Tugs of 60 N on the mains cord of a double-insulated sander must not reach its connections. This part presses the cord, 6.2 mm across, into a saddle in the housing. Take the tops of two 6 mm bosses as the datum plane: they stand 13 mm apart, one on each side of the cord, with 2.4 mm pilot holes for 2.9 mm screws, and between them the saddle is a rib 1.6 mm thick, with a trough of 3.1 mm radius, 2.6 mm deep, for the cord. The sheath must not be cut, and the part must not conduct. Make it for 100,000 tools a year, one in each, used at up to 40 °C.

The part must insulate and resist bending between its screws, which points to glass-filled nylon, PA6-GF30, injection moulded and parted at its back.

It is a bar with round ends, 19.5 × 6.5 mm and 5 mm thick. A trough like the saddle's, 2.6 mm deep, crosses its underside. With the bar down on the bosses the cord has 5.2 mm of height, so it is squeezed by 1 mm, and the bosses, not the fitter's feel, set that squeeze.

To hold 60 N with friction of 0.3 on two faces takes a press of 100 N. Over the 13 mm span that is 100 × 13 / 4 = 325 N mm. Above the trough 2.4 mm is left, which gives about 53 MPa; the material stands roughly twice that when damp.

The screw holes are 3.2 to 3.4 mm. Whether the squeeze gives the full grip is to be tested on the real cord. The saddle's rib meets the sheath on only 1.6 × 6.1 mm, where 100 N makes about 10 MPa, so the same test must show whether the rib cuts it.

CAD program (CadQuery, mm):

```python
"""Cord clamp."""

import cadquery as cq

CORD_D = 6.2
CLAMP_SPAN = 13
CLAMP_W = 6.5
CLAMP_T = 5
CORD_SQUEEZE = 0.5

# Drafted body, turned over so that the wide face is on top
body = (
    cq.Workplane("XY")
    .slot2D(CLAMP_SPAN + CLAMP_W, CLAMP_W)
    .extrude(CLAMP_T, taper=1)
    .rotate((0, 0, 0), (1, 0, 0), 180)
    .translate((0, 0, CLAMP_T))
)

# Tapered screw holes
screw_hole = cq.Solid.makeCone(1.7, 1.6, CLAMP_T)
screw_holes = (
    cq.Workplane("XY")
    .pushPoints([(-CLAMP_SPAN / 2, 0), (CLAMP_SPAN / 2, 0)])
    .eachpoint(lambda loc: screw_hole.moved(loc))
)

# Cord channel
cord = (
    cq.Workplane("XZ", origin=(0, 0, -CORD_SQUEEZE))
    .circle(CORD_D / 2)
    .extrude((CLAMP_W + 2) / 2, both=True)
)

result = body.cut(screw_holes).cut(cord)
```
